A robot car's rear axle rocks 3.5 degrees each way about a lengthwise pivot. Please design the fixed support that holds the pivot's two bushes.

Datum is the floor plate's top face, under the middle of the axle; x runs along the pivot. Four M3 screws come up through the 2 mm floor plate at x = ±20, y = ±6, and reach 6 mm above it. The pivot line is 25.5 mm up.

The bushes are plastic, 10 mm outside, with 4.5 mm of body under a flange 15 mm across. They press in from outside, and their flanges must seat on faces 64 mm apart. Between them swings a steel carrier 50 mm long in x. It holds two motors, 33 mm across, which lie along y at the pivot's height.

The axle pushes each bush up with 20 N, and starts and stops push up to 16 N along the pivot. It runs dry, indoors. We build 1,000 a year.

The support has to straddle the motors and hold two bores in line, which is the shape of a channel. I saw a 24 mm length from 65 mm aluminium channel with 6 mm walls and a height of 40 mm. That leaves 53 mm inside for the 50 mm carrier, and 3 mm under the motors.

Folded 2 mm sheet would be cheaper, but it could not hold the bush's 4.5 mm body. Here each leg is 5.5 mm thick after facing and holds all of it.

Facing both legs to 64 mm gives the flanges square seats. The two bores are drilled and reamed to 9.98 mm in one set-up, so they are in line, and a 0.4 mm chamfer leads the bushes in.

The base is tapped M3 through its full 6 mm, two screw diameters, so no nuts are needed under the motors. The end thrust bends a leg by 16 x 19.5 = 312 N mm, under 3 MPa.

The model, in build123d:

```python
"""Pivot saddle."""

from build123d import *

SHEET = 2  # thickness of the floor plate
UNDERSIDE_Z = 17
FLOOR_Z = UNDERSIDE_Z + SHEET
WHEEL_D = 75
AXLE_Z = WHEEL_D / 2
LEAD_IN = 0.4
SHAFT_OFFSET = 7
MOTOR_Z = AXLE_Z + SHAFT_OFFSET
SADDLE_CHANNEL, SADDLE_H, SADDLE_W, SADDLE_WALL, SADDLE_HOLES = 65, 40, 24, 6, (40, 12)
SADDLE_L = SADDLE_CHANNEL - 1  # over the milled faces on which the bushes' flanges seat
PIVOT_BUSH = (8, 10, 5.5, 15, 1)  # bore, outside, length, flange and its thickness; dry-running
PIVOT_SEAT = PIVOT_BUSH[1] - 0.02

with BuildPart() as saddle:
    with BuildSketch(Plane.XZ):  # stock channel, faced on both legs
        Rectangle(SADDLE_L, SADDLE_H, align=(Align.CENTER, Align.MIN))
        with Locations((0, SADDLE_WALL)):
            Rectangle(SADDLE_CHANNEL - 2 * SADDLE_WALL, SADDLE_H, align=(Align.CENTER, Align.MIN), mode=Mode.SUBTRACT)
    extrude(amount=SADDLE_W / 2, both=True)
    with Locations(Location((0, 0, MOTOR_Z - FLOOR_Z), (0, 90, 0))):
        Hole(PIVOT_SEAT / 2)
    mouths = saddle.edges().filter_by(GeomType.CIRCLE).group_by(Axis.X)
    chamfer(mouths[0] + mouths[-1], LEAD_IN)
    with GridLocations(*SADDLE_HOLES, 2, 2):
        Hole(3 / 2)  # M3

result = saddle.part
```
